Five of the six servo motors in our arm read their angle from a small magnet at the end of the shaft. Design the piece that carries it; at 50 arms a year that makes 250.

The steel shaft ends at z = 0 and has a reamed 4 mm hole there, 8.5 mm deep. The magnet is a disc, 6 mm across and 3 mm thick, magnetised across its diameter. The sensor's face lies at z = 13.2, on the axis, and the magnet must run 2.7 mm from it. Steel close behind the magnet would draw its field away. Shafts turn at up to 6,000 rpm and reverse hard, at up to about 100 °C. The magnet must never slip against the shaft, because the arm's safety depends on that angle.

The sensor gap fixes the magnet's face at 13.2 − 2.7 = 10.5 mm above the shaft. The holder therefore stands 10.5 mm high, with a 3 mm pocket in its end, and the magnet's back is 7.5 mm from the steel.

It has to be non-magnetic, so I choose free-cutting brass, turned from rod in one chucking with pocket and shank on one axis. Brass also takes a press fit without creeping when the motor is hot, as a plastic would.

The shank is 7 mm long and 4.025 mm in diameter, which gives 0.025 mm of interference in the reamed hole; its end is tapered to start straight. The hole is 1.5 mm deeper than the shank, so the 10 mm body seats on the shaft's end and sets the height. The pocket is 6.1 mm wide, which leaves 0.05 mm all round for the adhesive and almost 2 mm of wall.

CAD program (FreeCAD, mm):

```python
"""Magnet holder. Pressed into the shaft's tail. The magnet is bonded in its pocket, on the axis and away from the steel."""

import FreeCAD as App
import Part
from FreeCAD import Vector

LOOSE = 0.1
ENCODER_MAGNET, HOLDER, HOLDER_SHANK = (6, 3), (10, 10.5), (4, 7)  # diameter and length of each; the magnet runs 2.7 from the sensor
HOLDER_FIT = 0.025  # H7/s6


def turned(outline):
    """Returns the solid of revolution about z with this half section of (diameter, z) points."""
    return half_section(outline).revolve(Vector(0, 0, 0), Vector(0, 0, 1), 360)


def half_section(outline):
    """Face of a turned piece's half section from (diameter, z) points."""
    points = [Vector(d / 2, 0, z) for d, z in outline]
    return Part.Face(Part.makePolygon(points + points[:1]))


(d, high), (shank, deep), (magnet, thick) = HOLDER, HOLDER_SHANK, ENCODER_MAGNET
holder = turned([(0, -deep), (shank - 0.6, -deep), (shank + HOLDER_FIT, 0.4 - deep), (shank + HOLDER_FIT, 0), (d, 0), (d, high - 0.3), (d - 0.6, high),
                 (magnet + 0.7, high), (magnet + LOOSE, high - 0.3), (magnet + LOOSE, high - thick), (0, high - thick)])

result = holder
Part.show(result)
```
